Background: the right drive wheel of a robot vacuum hangs on a swinging gearbox arm. This is the arm's outer half. Datum: motor axis and motor front face; x aft, y up, depth outward, in mm.
- Case: joint at depth 9. Its outline wraps radius 13 at A (−9, 10.7) and B (−22.5, 14.3), 15.2 at C (−39.9, 13.4), 14.6 at (−50, 0), and 6 at (4.9, 7) and (−4.9, −7). A tongue 0.8 high runs 0.85 inside it.
- Screws, 2.2: (−18, −2.7), (−59.5, 16), (0, 31). The last also closes a spring's post at depth 9.2.
- Gear pins, 2 across, pressed into the case at A, B, C; tips at depth 12.6; peak loads 10, 24, 61 N.
- Gears end at depth 8.2, 11.2, 11.2; C's has a recess 6 wide, 0.8 deep.
- Motor pinion ends at 4.9 and must stay on.
- Arm pivot: bore 6.3 on the motor axis, depth 14 to 16.
- Upper stop: when the robot stands, its weight presses three ribs of the wheel housing on the cover's rim above C, from depth 10.6 outward.
- Dust-tight; 100,000 yearly.

The cover backs the loaded tips of three steel pins, so it needs stiffness: glass-filled nylon, moulded, with a 1.5 mm roof.

A groove takes the case's tongue all round, which locates the cover and keeps dust out. The case already sets the pin spacing. Two mouldings can differ by about 0.1 mm over the 31 mm between the outer pins, so three close holes would fight the tongue. Only C, with 61 N, has a round seat of 2.1 mm. The seats at A and B are slots of 2.1 × 2.4 mm that point at C.

C's boss reaches into the gear's recess, which gives its pin 1.8 mm of seat past the lead-in instead of 1.0.

A post on the motor axis ends at depth 5.3, 0.4 mm from the pinion, and keeps it on the shaft. Outside, a 6 mm spigot with a 9 mm shoulder is the arm's pivot. An extension at the top closes the spring's post.

CAD program (build123d, mm):

```python
"""Gear cover right. It is the left cover mirrored, so depth outward runs toward -z."""

import functools
from math import acos, atan2, cos, degrees, dist, radians, sin
from build123d import *

DRAFT = 0.6
CLEAR_SMALL = 2.5
ARM = 50
CASE_WALL = 1.7
CASE_SPLIT = 9
CASE_ROOF = 11.5
CASE_TOP = 13
LAYER = (2, 5.2, 8.4)  # where the three layers of gears begin
FACE = 2.8
PIN_SEAT = 2.1
PIN_SLOT = 2.4  # the case alone spaces the pins: the cover's seats for the first two are slots that point at the third
PIN_TOP, PIN_SKIN, HUB_SUNK = 12.6, 0.8, 0.8  # the cover's boss reaches into the third gear's hub
PINION, THIRD_PINION, WHEEL = 14, 16, 42  # teeth of the first three stages
LAST_PINION, LAST_WHEEL, MODULES = 12, 30, (0.5, 0.5, 0.6, 0.8)
HORN = (0, 31)
CASE_EARS = [(-18, -2.7), (-59.5, 16)]
EAR_R = 2.6
MOTOR_HOLE_ANGLE = 55
WHEEL_MOTOR = (24.4, 30.8, 17, 3, 6.4, 1.6)


def polar(r, angle, centre=(0, 0)):
    return centre[0] + r * cos(radians(angle)), centre[1] + r * sin(radians(angle))


def bearing(a, b):
    return degrees(atan2(b[1] - a[1], b[0] - a[0]))


def meet(a, ra, b, rb, side):
    """The point ra from a and rb from b, left (1) or right (-1) of the line from a to b."""
    d = dist(a, b)
    return polar(ra, bearing(a, b) + side * degrees(acos((ra * ra + d * d - rb * rb) / (2 * ra * d))), a)


def discs(d, *centres):
    with BuildSketch() as s:
        with Locations(*(centres or [(0, 0)])):
            Circle(d / 2)
    return s.sketch


def slot(length, width, centre, toward, grow=0):
    """A slot with round ends that points at another place."""
    with BuildSketch() as s:
        with Locations(centre):
            SlotOverall(length + 2 * grow, width + 2 * grow, rotation=bearing(centre, toward))
    return s.sketch


def outline(*corners):
    """A polygon; a third number rounds that corner."""
    if sum(a[0] * b[1] - a[1] * b[0] for a, b in zip(corners, corners[1:] + corners[:1])) < 0:
        corners = corners[::-1]
    with BuildSketch() as s:
        Polygon(*[c[:2] for c in corners], align=None)
        for x, y, r in (c for c in corners if len(c) == 3):
            fillet(s.vertices().sort_by_distance((x, y, 0))[0], r)
    return s.sketch


def belt(*circles, grow=0):
    """Circles (centre, radius), each joined to the next by its tangents."""
    with BuildSketch() as s:
        for centre, r in circles:
            add(discs(2 * (r + grow), centre))
        for (a, ra), (b, rb) in zip(circles, circles[1:]):
            left, right = (bearing(a, b) + k * degrees(acos((ra - rb) / dist(a, b))) for k in (1, -1))
            add(outline(polar(ra + grow, left, a), polar(ra + grow, right, a), polar(rb + grow, right, b), polar(rb + grow, left, b)))
    return s.sketch


def drafted(sketch, z0, z1, draft=DRAFT, on=Plane.XY):
    """The sketch, or each of a list, drawn from z0 to z1 and narrowing by the draft as it goes."""
    solids = []
    for face in (f for s in (sketch if isinstance(sketch, list) else [sketch]) for f in s.faces()):
        solid = Solid.extrude(face.moved(Location((0, 0, z0))), (0, 0, z1 - z0))
        if draft:
            sides = [f for f in solid.faces() if abs(f.normal_at().Z) < 0.5]
            solid = solid.draft(sides, Plane(origin=(0, 0, z0), z_dir=(0, 0, z1 - z0)), draft)
        solids.append(solid.moved(on.location))
    return solids


def pad(*how, **more):
    add(drafted(*how, **more))


def pocket(*how, **more):
    add(drafted(*how, **more), mode=Mode.SUBTRACT)


def lead_ins(d, places, mouth, way, size=0.4, on=Plane.XY):
    """Chamfers at the mouths of bores; way is 1 or -1, into the bore."""
    pocket(discs(d + 2 * size, *places), mouth, mouth + way * (size + 0.1), 45, on)


SPANS = [m * (count + WHEEL) / 2 for m, count in zip(MODULES, (PINION, PINION, THIRD_PINION))] + [MODULES[3] * (LAST_PINION + LAST_WHEEL) / 2]
HUB = (-ARM, 0)
FIRST = polar(SPANS[0], 130)
SECOND = polar(SPANS[1], 165, FIRST)
THIRD = meet(SECOND, SPANS[2], HUB, SPANS[3], -1)
MOTOR_HOLES = [polar(WHEEL_MOTOR[2] / 2, MOTOR_HOLE_ANGLE + k) for k in (0, 180)]


def arm_outline(grow=0):
    body = belt((FIRST, 13), (SECOND, 13), (THIRD, 15.2), (HUB, 14.6), grow=grow)
    return body + belt((MOTOR_HOLES[0], 6), (FIRST, 13), (MOTOR_HOLES[1], 6), (MOTOR_HOLES[0], 6), grow=grow)


def arm_ears():
    return [belt((CASE_EARS[0], EAR_R), (polar(5, bearing(CASE_EARS[0], FIRST), CASE_EARS[0]), 2.8)), belt((CASE_EARS[1], EAR_R), (polar(5, -40, CASE_EARS[1]), 2.8))]


def arm_horn():
    return belt((HORN, 3.4), ((-5, 19), 6))


@functools.cache
def make_gear_cover():
    """The outer half of the left arm, with the outer pivot."""
    with BuildPart() as p:
        pad(arm_outline(), CASE_SPLIT, CASE_TOP, 1)
        pad(arm_ears(), CASE_SPLIT, CASE_SPLIT + 1.8, 0)
        pad(arm_horn(), CASE_TOP - 3.8, CASE_SPLIT + 1.8, 0)
        pocket(arm_outline(-CASE_WALL), CASE_SPLIT, CASE_ROOF, 1)
        pocket(arm_outline(-0.8), CASE_SPLIT, CASE_SPLIT + 0.9, 5)
        pocket(discs(CLEAR_SMALL, *CASE_EARS, HORN), CASE_SPLIT, CASE_TOP, 0)
        pad(discs(9), CASE_TOP, CASE_TOP + 0.7, 0)
        pad(discs(6), CASE_TOP + 0.7, CASE_TOP + 3.4, 0)
        pad(discs(5.4), CASE_ROOF, LAYER[1] + 0.1, 1)  # keeps the pinion on its shaft
        pocket(discs(3), LAYER[1] + 0.1, CASE_TOP + 2, 1)
        pocket(discs(16, HUB) - discs(14, HUB), CASE_TOP, CASE_TOP - 0.3, 0)
        for centre, mouth in ((FIRST, LAYER[2] - 0.1), (SECOND, LAYER[2] + FACE + 0.1), (THIRD, LAYER[2] + FACE + 0.1 - HUB_SUNK)):
            pad(discs(4.2, centre), CASE_ROOF, mouth, 1)
            pad(discs(4.2, centre), CASE_TOP, PIN_TOP + 0.15 + PIN_SKIN, 0)
            if centre == THIRD:
                pocket(discs(PIN_SEAT, centre), mouth, PIN_TOP + 0.15, 0)
                lead_ins(PIN_SEAT, [centre], mouth, 1, 0.3)
            else:
                pocket(slot(PIN_SLOT, PIN_SEAT, centre, THIRD), mouth, PIN_TOP + 0.15, 0)
                pocket(slot(PIN_SLOT, PIN_SEAT, centre, THIRD, grow=0.3), mouth, mouth + 0.4, 45)  # lead-in
    return p.part


result = mirror(make_gear_cover(), Plane.XY)
```
